The thigh of an adjustable leg brace has two sheet covers that slide over each other. The upper one is 1.5 mm aluminium, and its lower end is free. This part keeps that end flat and gives its screws something to hold in.

- The upper cover has two 3.4 mm holes, 38 mm apart, on a line 8 mm from its end. Its M3 screws are 5 mm long.
- Inside, the cover is 54.8 mm wide between its lips.
- The lower cover slides past 4 mm beneath the upper one's underside, and mustn't be touched. With more than 352 mm between the hip and knee axes it comes out from under the upper one, by up to 38 mm at the longest setting, and goes back under when the thigh is shortened.
- At the shortest setting, a screw head on the lower cover comes to about 3 mm from the upper cover's end.
- 80 a year.

Only 4 mm lies between the two covers. A 3 mm bar leaves 1 mm for sliding. The M3 × 5 screws pass 1.5 mm of cover and reach 3.5 mm further, so they stand 0.5 mm out of the bar and still clear the lower cover by 0.5 mm. That is also all the room that the lower cover's end has when it goes back under: if it's bent up by more, it catches on the screws, and must be straightened before the thigh is shortened.

The bar is 50 mm long, which fits between the lips with room for their bends, and 16 mm wide. Centred on the screw line, it ends flush with the cover, so it doesn't reach the lower cover's screw head.

A flat piece like this is laser-cut from 6061 plate with 2 mm corners. Its two holes are drilled for M3 threads in a jig.

CAD program (build123d, mm):

```python
"""Cover end bar."""

from build123d import *

def grid(xs, ys):
    return [(x, y) for x in xs for y in ys]


def both(size):
    return -size, size


COVER_HOLE_Z = 19
COVER_END = 176
BAR_L = 50
END_BAR_T = 3
END_BAR_X = 168


def layer(sketch, z0, z1, mode=Mode.ADD, plane=Plane.XY):
    """Extrudes a sketch from z0 to z1 along the plane's normal."""
    extrude(plane.offset(z0) * sketch, amount=z1 - z0, dir=plane.z_dir, mode=mode)


def facing(points, normal):
    return [Location(Plane(p, z_dir=normal)) for p in points]


def top(points, z):
    return facing([(x, y, z) for x, y in points], (0, 0, 1))


DOWN = (Align.CENTER, Align.CENTER, Align.MAX)


def hole(mouths, d, depth, lead=0):
    with Locations(*mouths):
        Cylinder(d / 2, depth, align=DOWN, mode=Mode.SUBTRACT)
        if lead:
            Cone(d / 2, d / 2 + lead, lead, align=DOWN, mode=Mode.SUBTRACT)


def outline(points, radius=0):
    """A polygon of (x, y) or (x, y, corner radius)."""
    with BuildSketch() as sketch:
        with BuildLine():
            Polyline(*[p[:2] for p in points], close=True)
        make_face()
        for x, y, *own in points:
            if corner := own[0] if own else radius:
                fillet(sketch.vertices().sort_by_distance((x, y, 0))[0], corner)
    return sketch.sketch


def oblong(xs, ys, radius=0):
    return outline([(xs[0], ys[0]), (xs[1], ys[0]), (xs[1], ys[1]), (xs[0], ys[1])], radius)


sketch = oblong(both(COVER_END - END_BAR_X), both(BAR_L / 2), 2)
thickness = END_BAR_T
holes = [(grid((0,), both(COVER_HOLE_Z)), 3)]

with BuildPart() as piece:
    layer(sketch, 0, thickness)
    for points, d in holes:
        hole(top(points, thickness), d, thickness)

result = piece.part
```
